Cables to a motor that tilts cross to the fixed hood in one hanging loop, 15 mm thick and under 0.5 kg. Each end of the loop needs a holder, and one design should serve both.

One seat turns with the tilt axis through 162° at up to 30 rpm; the other is fixed. Each has two M5 fixings 29.4 mm apart. On the moving seat they lie at radius 94 mm from the tilt axis. Heights count from the seat.

Rubber-lined P-clips grip the loop, each held by an M5 screw that can be reached from one side only. The screw is 68 mm up on the moving seat and 80 mm up on the fixed one, in both cases 32 mm outward from the line of the fixings. The clip holds the loop 16 mm higher than its screw. A separate earth wire is tied on 40 mm up, at one edge or the other.

The hood's end wall is 102 mm above the moving seat and 122 mm above the fixed one. Sensors begin at radius 142 mm. Cables touch the part as they move. Yearly quantity: 600.

An angle with one fold reaches both clip positions. It is laser-cut from 2 mm S235 and folded, 44 mm wide, with a 94 mm upright that stays 8 mm below the hood's end wall on the moving seat. There its outermost corner swings at radius 128 mm, 14 mm inside the sensors.

The upright has two 6.4 mm holes on its middle line, 68 and 80 mm up, for pressed-in M5 nuts. Each bracket uses one of them, so the same piece fits both seats, and the clip's screw needs no spanner behind it. Two 5 mm holes, 40 mm up and 6 mm from the edges, let a cable tie go round either edge. The foot has two 5.5 mm holes, 29.4 mm apart.

Strength is ample: 5 N from the loop, 96 mm up on the fixed seat and so 95 mm from the middle of the foot's sheet, gives 5 × 95/22 = 22 MPa in the 33 × 2 mm of section left beside the foot's holes.

Because cables touch it, the bracket is tumbled after folding so that no edge can cut them, then zinc-plated.

The model, in OpenSCAD:

```openscad
// Loop bracket. Height above the seat runs along y; x points outward from the line of the fixings.

$fn = 96;
eps = 0.01;

FRONT = [90, 0, 0];
RIGHT = [0, 90, 0];

CLINCH_HOLE = 6.4;  // for an M5 self-clinching nut
DOG_CIRCLE = 188;
DOG_SCREWS = [-27, -9, 9, 27];
SHEET = 2;
BEND_R = 2;
LOOP_FOOT = 32;
LOOP_HEIGHT = 94;
LOOP_HALF = 22;
TIE_HEIGHT = 40;
LOOP_END = -8;
LOOP_PITCH = DOG_CIRCLE / 2 * sin((DOG_SCREWS[1] - DOG_SCREWS[0]) / 2);  // half the distance between the fixings, which on the moving seat lie on this circle
LOOP_HOLES = [for (z = [-LOOP_PITCH, LOOP_PITCH]) [0, SHEET, z]];
LOOP_NUTS = [for (y = [68, 80]) [LOOP_FOOT - SHEET / 2, y, 0]];  // for the moving clip, for the fixed one
LOOP_TIE = [for (z = [-16, 16]) [LOOP_FOOT - SHEET / 2, TIE_HEIGHT, z]];  // for a cable tie round either edge

// The section of the bent sheet; both faces of the bend share one centre.
module strip() {
    inner = LOOP_FOOT - SHEET / 2;
    outer = LOOP_FOOT + SHEET / 2;
    centre = [inner - BEND_R, SHEET + BEND_R];
    steps = $fn / 4;

    polygon([
        [LOOP_END, 0],
        for (i = [0 : steps])
            let (a = -90 + 90 * i / steps)
            centre + (BEND_R + SHEET) * [cos(a), sin(a)],
        [outer, LOOP_HEIGHT],
        [inner, LOOP_HEIGHT],
        for (i = [0 : steps])
            let (a = -90 * i / steps)
            centre + BEND_R * [cos(a), sin(a)],
        [LOOP_END, SHEET]
    ]);
}

module drill(at, way, d, depth) {
    for (p = at)
        translate(p)
            rotate(way)
                translate([0, 0, -eps])
                    cylinder(d = d, h = depth + 2 * eps);
}

difference() {
    translate([0, 0, -LOOP_HALF])
        linear_extrude(height = 2 * LOOP_HALF)
            strip();
    drill(LOOP_HOLES, FRONT, 5.5, SHEET);
    drill(LOOP_NUTS, RIGHT, CLINCH_HOLE, SHEET);
    drill(LOOP_TIE, RIGHT, 5, SHEET);
}
```
